- A pair of these, one on each side of a gear, swings an idler between two driving gears to reverse a pool cleaner. Both are to be the same piece: 200,000 a year.
- Datum: pivot axis, and the face toward the gear (z = 0); mm.
- Pivot: a sleeve, 14.9 at z 0, tapering 0.55° a side away from the gear.
- Idler pin: 40 from the pivot, 4 diameter, knurled, entering 9.
- A sliding plate, from z 12.3 to 15.3, pushes through a slot 6.2 wide, 25.9 from the pivot and 108° clockwise from the idler, seen from the plate.
- Swing 20°; fixed walls stop the idler's arm 4.7 from its centre line.
- The gear may carry a small moulding mark at radius 18.
- Load at the idler: up to 81 N per link.
- Wet, no grease.

The idler has to stay parallel to its mates, so the pivot eye is 12 mm long and runs on the sleeve with 0.2 mm of play.

The arm is 9.4 mm wide to meet the stop walls. It is hollowed to a 2.4 mm floor with walls of about 2.1 mm, which moulds evenly. If the full 81 N acted sideways on one link, 29 mm from the arm's root, a section modulus of about 153 mm³ would give 15 MPa, which is modest for acetal.

The idler's pin is pressed 7.5 mm deep into a 3.92 mm hole; beyond that the hole is clear.

A second arm carries a moulded 6 mm peg, 3 mm high, for the plate's slot. Only the link next to the plate uses it, but one mould then serves both places. A groove 0.5 mm deep crosses the gear side at radius 18, so that the moulding mark can't rub.

The model, in CadQuery:

```python
"""Link. The two-eyed link that keeps the idler in mesh with the output gear. The slider swings the outer one by the peg on its crank."""

from math import acos, atan2, cos, degrees, dist, hypot, radians, sin, sqrt, tan
import cadquery as cq

DRAFT = 1
PLAY, CLOSE_PLAY = 0.3, 0.2  # wet plastic bearings, on the diameter; the second where they set a mesh
TYRE_D = 95
WHEEL_Y, WHEEL_Z = 142, TYRE_D / 2
SIDE_MODULE, SPOKED_TEETH, WHEEL_TEETH = 1.5, 40, 32
GEAR_RISE = 35
BOX_MODULE = 1.25
STAGE_TEETH = 36
IDLER_TEETH = 16
OUTPUT_TEETH = 48
STAGE_W = 7
LAYER_STEP = 7.8
LAYER_X = 24.5
PIN_D = 4
HUB_D = 15
LINK_MID, LINK_SWING, LINK_L = 165, 20, 12
LINK_W = 9.4
CAM_STROKE = 9
CAM_PIN_D = 6
CLUTCH_GATE = (-16.4, 7.5)  # on a spoke of the output gear's web
SEAT_L = 7.5  # of a press fit in a moulded hub
SLIDER_T = 3


def polar(r, angle, about=(0, 0)):
    return about[0] + r * cos(radians(angle)), about[1] + r * sin(radians(angle))


def bearing(a, b):
    return degrees(atan2(b[1] - a[1], b[0] - a[0]))


def slot(a, b, width):
    middle = ((a[0] + b[0]) / 2, (a[1] + b[1]) / 2)
    return cq.Workplane("XY").pushPoints([middle]).slot2D(dist(a, b) + width, width, bearing(a, b))


def rod(d, z0, z1, at=(0, 0), draft=DRAFT):
    """A round of diameter d at z0 that narrows toward z1."""
    height = z1 - z0
    return cq.Solid.makeCone(d / 2, d / 2 - height * tan(radians(draft)), height, cq.Vector(*at, z0))


def turned(profile, at=(0, 0)):
    """A profile of (radius, z) revolved about z."""
    return cq.Workplane("XZ", origin=(*at, 0)).polyline(profile).close().revolve(360, (0, 0, 0), (0, 1, 0))


def spigot(d, root, tip, at=(0, 0), lead=0.6):
    """A round of diameter d at its root, with the least draft and a lead-in at its tip."""
    r = d / 2 - (tip - lead - root) * tan(radians(0.55))
    return turned([(0, root), (d / 2, root), (r, tip - lead), (r - lead, tip), (0, tip)], at)


def lead_in(d, at=(0, 0)):
    """The chamfer at the lower mouth of a bore."""
    return rod(d + 1, 0, 0.7, at, 45)


def apex(a, b, reach):
    """The point at reach from both a and b, to the left of the line from a to b."""
    return polar(reach, bearing(a, b) + degrees(acos(dist(a, b) / 2 / reach)), a)


def layer(k):
    return LAYER_X + k * LAYER_STEP


WHEEL = (WHEEL_Y, WHEEL_Z)
SPOKED_SPAN = SIDE_MODULE * SPOKED_TEETH
END_GEAR = polar(SIDE_MODULE * (SPOKED_TEETH + WHEEL_TEETH) / 2, 180 - GEAR_RISE, WHEEL)
OUTPUT = apex((0, END_GEAR[1]), END_GEAR, SPOKED_SPAN)
LINK_R = BOX_MODULE * (IDLER_TEETH + OUTPUT_TEETH) / 2
PAIR_HALF = BOX_MODULE * STAGE_TEETH / 2
PAIR_REACH = polar(LINK_R, LINK_SWING / 2)[0] + sqrt((BOX_MODULE * (IDLER_TEETH + STAGE_TEETH) / 2) ** 2 - (PAIR_HALF - polar(LINK_R,
    LINK_SWING / 2)[1]) ** 2)
UPPER_GEAR = polar(PAIR_HALF, LINK_MID - 90, polar(PAIR_REACH, LINK_MID, OUTPUT))
LINK_X = layer(2) - 0.5 - PLAY
SLIDER_ANGLE = bearing(OUTPUT, UPPER_GEAR)
CRANK_R = CAM_STROKE / 2 / sin(radians(LINK_SWING / 2))
CRANK_PEG = polar(CRANK_R, SLIDER_ANGLE - 90 - LINK_MID)
HUB_MID_X = layer(2) + STAGE_W / 2


def hub_d(x):
    """The clutch hub's diameter at x; the bores that run on it have the same draft."""
    return HUB_D - 2 * abs(x - HUB_MID_X) * tan(radians(0.55))


def link_groove():
    """A shallow groove across the link's arms, which clears the output gear's gate."""
    return turned([(hypot(*CLUTCH_GATE) + r, z) for r, z in ((-3.5, -0.5), (3.5, -0.5), (2.5, 0.5), (-2.5, 0.5))])


EYE = (LINK_R, 0)

arm_pocket = (
    cq.Workplane("XY", origin=(LINK_R / 2 + 2.9, 0, LINK_L))
    .placeSketch(cq.Sketch().rect(LINK_R - 15.5, LINK_W - 4.2).vertices().fillet(1))
    .extrude(2.4 - LINK_L, taper=DRAFT)
)
crank_pocket = slot(polar(12.4, bearing((0, 0), CRANK_PEG)), CRANK_PEG, LINK_W - 4.6).extrude(LINK_L - 2.6, taper=DRAFT)
pin_seat = cq.Workplane("XY", origin=(*EYE, 0)).circle((PIN_D - 0.08) / 2).extrude(SEAT_L)

link = (
    slot((0, 0), EYE, LINK_W).extrude(LINK_L, taper=0.55)
    .union(slot((0, 0), CRANK_PEG, LINK_W).extrude(LINK_L, taper=0.55))
    .union(rod(HUB_D + 5.4, 0, LINK_L))
    .union(spigot(CAM_PIN_D, LINK_L, LINK_L + SLIDER_T, CRANK_PEG, 0.3))
    .cut(arm_pocket)
    .cut(crank_pocket)
    .cut(rod(2.2, LINK_L - 3, LINK_L + 1, CRANK_PEG))
    .cut(link_groove())
    .cut(rod(hub_d(LINK_X) + CLOSE_PLAY, 0, LINK_L, draft=0.55))
    .cut(pin_seat)
    .cut(rod(PIN_D + 0.3, SEAT_L, LINK_L, EYE, -0.55))
    .cut(lead_in(PIN_D - 0.4, EYE))
    .cut(lead_in(HUB_D))
)

result = link
```
